One quarter of the lower skin of a round robot. Angles run from one seam, heights from the floor.
- It rests on blocks with faces 368 mm from the robot's axis. Each has two M4 threads, 25 mm apart: at 15, 45 and 75°, 379 mm high, and at 32 and 58°, 121 mm high.
- Wheels behind it sweep out to 355 mm.
- An aluminium bar, 10 mm high and 15 mm deep, is bonded along its inside from 160 to 170 mm high, and stiffens its free lower corners. At that height the wheels and their legs stay within 336 mm.
- A deck ends 2 mm behind it, from 392 to 402 mm high. Its edge must show at 8.5°.
- Two bumpers bolt on with M4: one at 3.5° and 357 mm high and at 44.5° and 96 mm; the other at 43.5° and 357 mm and at 84.5° and 96 mm. Each may be pushed with 130 N.
- Their leads enter at 2 and 42°, 348 mm high, through grommets for 8 mm holes in 2 mm sheet.
- A scanner looks out under another quarter, 71 mm high, and all four quarters end level. Another skin starts at 423 mm.
- One person takes it off at each battery change.
- 30 a year.

At 30 a year a moulded skin would not repay its tool, so this is flat sheet: laser cut with all its holes, then rolled to 370 mm outside radius and powder coated.

It is 2 mm aluminium. The panel measures about 571 × 325 mm and weighs 1 kg; steel would make it nearly 3 kg, and it is handled at every battery change. Sheet this thin relies on the bonded bar to keep its lower corners off the wheels when a bumper is pushed. The bar's strip is masked before coating, as the bond needs bare metal.

It runs from 80 to 405 mm high, clear of the scanner below and the skin above, and leaves a 10 mm seam to its neighbour.

Rolling scatters the hole positions, so the ten fixing holes are 5 mm for M4 screws. The bumper holes stay at 4.5 mm, as their nuts are loose. The top edge has one notch, 17 mm wide and 15 mm deep, which shows the deck's edge. Outer edges are brushed to a 0.3 mm break before coating.

The model, in FreeCAD:

```python
"""Skirt panel."""

import math
import FreeCAD as App
import Part
from FreeCAD import Vector

BODY_R = 370
SKIN = 2
INNER_R = BODY_R - SKIN
EDGE_BREAK, OPEN_RIM = 0.3, 40  # sheets too large to tumble are brushed before coating: the outline, and openings with a longer rim than this
CLEAR = {3: 3.4, 4: 4.5, 5: 5.5, 6: 6.6, 8: 9}  # ISO 273 clearance holes
PANEL_HOLE = 5  # for the M4 screws of a rolled panel: takes up the scatter of rolling
SKIRT_LOW, SKIRT_TOP, SKIRT_SEAM = 80, 405, 10
BLOCK_ANGLES = (15, 45, 75)  # pairs of screws along the top of each panel
FOOT_ANGLES, FOOT_SCREW_Z = (32, 58), 121
PAIR = 25  # between the two screws of a pair
MARK_ANGLE, MARK_W, MARK_H = 8.5, 17, 15  # notch that shows the deck's edge
PORT_ANGLE, PORT_Z, PORT_D = 29.5, 325, 100
BUMPER_ANGLES, BUMPER_SPAN = (24, 64), 41
BUMPER_TOP, BUMPER_LOW = 357, 96
LEAD_HOLE, LEAD_ANGLE, LEAD_Z = 8, 1.5, 348  # a bumper's lead enters beside its upper screw, and gets its M8 plug afterwards
DECK_LOW = 392
BLOCK_SCREW_DOWN = 13


def sin(angle):
    return math.sin(math.radians(angle))


def cos(angle):
    return math.cos(math.radians(angle))


def polar(r, angle):
    return r * cos(angle), r * sin(angle)


def arc_angle(length, r=BODY_R):
    return math.degrees(length / r)


def radial(angle, z, r=BODY_R):
    """On a cylinder about Z: z points outward, x along the rim, y up."""
    turn = App.Rotation(Vector(*polar(1, angle + 90), 0), Vector(0, 0, 1), Vector(*polar(1, angle), 0), "ZXY")
    return App.Placement(Vector(*polar(r, angle), z), turn)


def pair_angles(angles):
    return [a + side * arc_angle(PAIR / 2) for a in angles for side in (-1, 1)]


def rolled_panel(low, top, seam):
    """A quarter of the body's wall, less the seam."""
    start = arc_angle(seam / 2)
    corners = [(INNER_R, low), (INNER_R, top), (BODY_R, top), (BODY_R, low), (INNER_R, low)]
    profile = Part.Face(Part.makePolygon([Vector(*polar(r, start), z) for r, z in corners]))
    return profile.revolve(Vector(0, 0, 0), Vector(0, 0, 1), 90 - arc_angle(seam))


def open_edges(sheet):
    """The cut edges that a hand meets, on both faces of a sheet."""
    return [edge for face in sorted(sheet.Faces, key=lambda f: f.Area)[-2:] for rim in face.Wires if rim.Length > OPEN_RIM for edge in rim.Edges]


SKIRT_SCREWS = [(a, DECK_LOW - BLOCK_SCREW_DOWN) for a in pair_angles(BLOCK_ANGLES)] + [(a, FOOT_SCREW_Z) for a in pair_angles(FOOT_ANGLES)]
BOW_SCREWS = [(a + side * BUMPER_SPAN / 2, z) for a in BUMPER_ANGLES for side, z in ((-1, BUMPER_TOP), (1, BUMPER_LOW))]
LEAD_HOLES = [(a - BUMPER_SPAN / 2 - LEAD_ANGLE, LEAD_Z) for a in BUMPER_ANGLES]
SKIRT_HOLES = [(PANEL_HOLE, SKIRT_SCREWS), (CLEAR[4], BOW_SCREWS), (LEAD_HOLE, LEAD_HOLES)]
port = False

panel = rolled_panel(SKIRT_LOW, SKIRT_TOP, SKIRT_SEAM)
for d, places in SKIRT_HOLES:
    hole = Part.makeCylinder(d / 2, 4 * SKIN, Vector(0, 0, -2 * SKIN))
    panel = panel.cut([hole.transformed(radial(a, z).toMatrix()) for a, z in places])
mark = Part.makeBox(MARK_W, 2 * MARK_H, 4 * SKIN, Vector(-MARK_W / 2, -MARK_H, -2 * SKIN))
panel = panel.cut(mark.transformed(radial(MARK_ANGLE, SKIRT_TOP).toMatrix()))
if port:
    opening = Part.makeCylinder(PORT_D / 2, 10 * SKIN, Vector(0, 0, -5 * SKIN))
    panel = panel.cut(opening.transformed(radial(PORT_ANGLE, PORT_Z).toMatrix()))
panel = panel.makeChamfer(EDGE_BREAK, open_edges(panel))

result = panel
Part.show(result)
```
